Two ends of a 1.6 mm wire rope must be anchored on a fixed pulley. Origin: the pulley's axis at its outer face. Angles run from the rear upward.

The ropes leave a 31 mm radius at 92° (rear rope) and 195° (front rope) and run toward each other, 2 mm inside the face. From 1.5 mm past each tangent point the rim, 4.5 mm thick and 32.5 mm in radius, is notched, down to 25.3 mm from the axis, with a 2.1 mm corner radius. The notch's end wall may take load.

Each rope ends in an M3 stud inside a compression spring, 10 mm across and 17.2 mm long. The spring's seat has a 4.4 mm spigot, 2 mm long, and a 1.2 mm rim. M3 threads for you lie at 26 mm radius, at 130.5° and 156.5°. A damper flange fills the face out to 20.5 mm radius.

The front rope pulls up to 920 N, the rear one 480 N. Add an eye for a handling line. Vacuum, 20 a year.

Two M3 screws shouldn't carry 920 N in shear, so the rope load goes straight into the pulley. The anchor is a 4 mm plate on the pulley's face with two lugs, each 3.5 mm thick, which drop into the notches and bear on their end walls. The screws only hold the plate down and keep it from turning.

A lug starts 27.5 mm from the axis, just clear of the notch's corner radius. Round the 4.5 mm spigot hole, about 8.6 mm² still bears on the rim: 920 / 8.6 is roughly 110 MPa, which 6061-T6 would stand. But the centre of this area lies 2.2 mm nearer the axis than the rope. The couple, 920 x 2.2 or about 2020 N mm, puts some 170 N on each screw, 11.7 mm apart, which friction under the clamped plate holds. It also bends the lug's neck on the plate, 4 x 3.5 mm with a section modulus of 8.2 mm³, with up to 250 MPa. 6061-T6 yields at about 275 MPa, 7075-T6 at about 500. That calls for 7075-T6, milled from plate.

The lugs are 11.5 mm wide, measured from the plate's outer face, so they reach across the full width of the 10 mm spring. The plate's inner edge has a 21 mm radius and clears the damper by 0.5 mm.

The rear lug is extended to 42 mm and has a 6 x 4.6 mm eye for the handling line. A 2 mm strip reaches from the front lug over its spring, 1.5 mm clear of the coils.

The part in FreeCAD (millimetres):

```python
"""Wire anchor. A plate on the pulley's face, with a lug for each wire's spring; the rear lug has the eye, the front one a guard.

The pulley's axis is the x axis, and its outer face lies at x = -118 and looks toward -x; y runs to the rear, z up."""

import math
import FreeCAD as App
import Part
from FreeCAD import Vector

CLEAR = {2: 2.4, 3: 3.4, 4: 4.5, 5: 5.5, 6: 6.6}
ROOT_PULLEY_R, ROOT_PULLEY_X = 31, -116
WEB_OUT = -118
TAKE_OFFS = [(92, 1), (195, -1)]  # where the rear and the front wire leave the root pulley for their studs, and in which sense
NOTCH_FLOOR, ANCHOR_LUG, LUG_LOW = 25.3, (1.5, 5), 27.5  # the anchor's lugs bear on the ends of two notches in the rim
ANCHOR_R, ANCHOR_T, ANCHOR_W, ANCHOR_TOP = 26, 4, 11.5, 42
ANCHOR_MID = sum(angle for angle, _ in TAKE_OFFS) / 2
ANCHOR_ANGLES = (ANCHOR_MID - 13, ANCHOR_MID + 13)
SPIGOT_D = 4.4
X = Vector(1, 0, 0)
Y = Vector(0, 1, 0)
Z = Vector(0, 0, 1)


def polar(r, angle, centre=(0, 0)):
    return centre[0] + r * math.cos(math.radians(angle)), centre[1] + r * math.sin(math.radians(angle))


def side_view(x):
    """Sketches in (y, z), extrudes toward +x."""
    return App.Placement(Vector(x, 0, 0), App.Rotation(Y, Z, X))


def outline(place, *corners):
    """A polygon's face in the xy plane of place; a corner (a, b, r) is rounded."""
    points = [place.multVec(Vector(c[0], c[1], 0)) for c in corners]
    bends = []
    for i, c in enumerate(corners):
        p = points[i]
        if len(c) == 3:
            r = c[2]
            u = (points[i - 1] - p).normalize()
            v = (points[(i + 1) % len(points)] - p).normalize()
            half = u.getAngle(v) / 2
            middle = p + (u + v).normalize() * (r / math.sin(half) - r)
            bends.append((p + u * (r / math.tan(half)), middle, p + v * (r / math.tan(half))))
        else:
            bends.append((p,))
    edges = []
    for i, bend in enumerate(bends):
        edges.append(Part.LineSegment(bends[i - 1][-1], bend[0]).toShape())
        if len(bend) == 3:
            edges.append(Part.Arc(*bend).toShape())
    return Part.Face(Part.Wire(edges))


def drill(points, way, d, depth):
    """Cutters for round holes from each point along way."""
    return [Part.makeCylinder(d / 2, depth, p, way) for p in points]


def strand_point(take_off, along, r=ROOT_PULLEY_R):
    """(y, z) so far along a wire's straight run to its stud, or on a line beside it at r from the pulley's axis."""
    angle, sense = take_off
    return polar(along, angle + 90 * sense, polar(r, angle))


def rear(along, r):
    return strand_point(TAKE_OFFS[0], along, r)


def front(along, r):
    return strand_point(TAKE_OFFS[1], along, r)


(back, face), outer, inner, guard = ANCHOR_LUG, WEB_OUT - ANCHOR_T, 21, (37.5, 39.5)
side = side_view(outer)

plate = outline(
    side,
    rear(back, inner), rear(back, LUG_LOW), rear(face, LUG_LOW), (*rear(face, NOTCH_FLOOR), 1.5),
    (*polar(NOTCH_FLOOR / math.cos(math.radians(ANCHOR_MID - TAKE_OFFS[0][0])), ANCHOR_MID), 12),
    (*front(face, NOTCH_FLOOR), 1.5), front(face, LUG_LOW), front(back, LUG_LOW), front(back, inner),
).extrude(X * ANCHOR_T)
plate = plate.cut(Part.makeCylinder(inner, ANCHOR_T, Vector(outer, 0, 0), X))

rear_lug = outline(
    side, rear(back, LUG_LOW), rear(face, LUG_LOW), rear(face, ANCHOR_TOP), rear(back, ANCHOR_TOP),
).extrude(X * ANCHOR_W)
front_lug = outline(
    side,
    front(back, LUG_LOW), front(face, LUG_LOW), (*front(face, guard[0]), 1.6),
    front(26, guard[0]), front(26, guard[1]), (*front(back, guard[1]), 3),
).extrude(X * ANCHOR_W)
anchor = plate.multiFuse([rear_lug, front_lug]).removeSplitter()

# eye for handling on the ground
way = Vector(0, *polar(1, TAKE_OFFS[0][0] + 90))
eye_place = App.Placement(
    Vector(outer + ANCHOR_W / 2 + 1, *rear(back, ANCHOR_TOP - 3.9)),
    App.Rotation(X, way.cross(X), way),
)
eye = outline(
    eye_place, (-3, -2.3, 2.1), (3, -2.3, 2.1), (3, 2.3, 2.1), (-3, 2.3, 2.1),
).extrude(way * (face - back))

cutters = [eye]
cutters += drill([Vector(outer, *polar(ANCHOR_R, a)) for a in ANCHOR_ANGLES], X, CLEAR[3], ANCHOR_T)
for angle, sense in TAKE_OFFS:
    cutters += drill([Vector(ROOT_PULLEY_X, *strand_point((angle, sense), back))],
                     Vector(0, *polar(1, angle + 90 * sense)), SPIGOT_D + 0.1, face - back)
for cutter in cutters:
    anchor = anchor.cut(cutter)

result = anchor
Part.show(result)
```
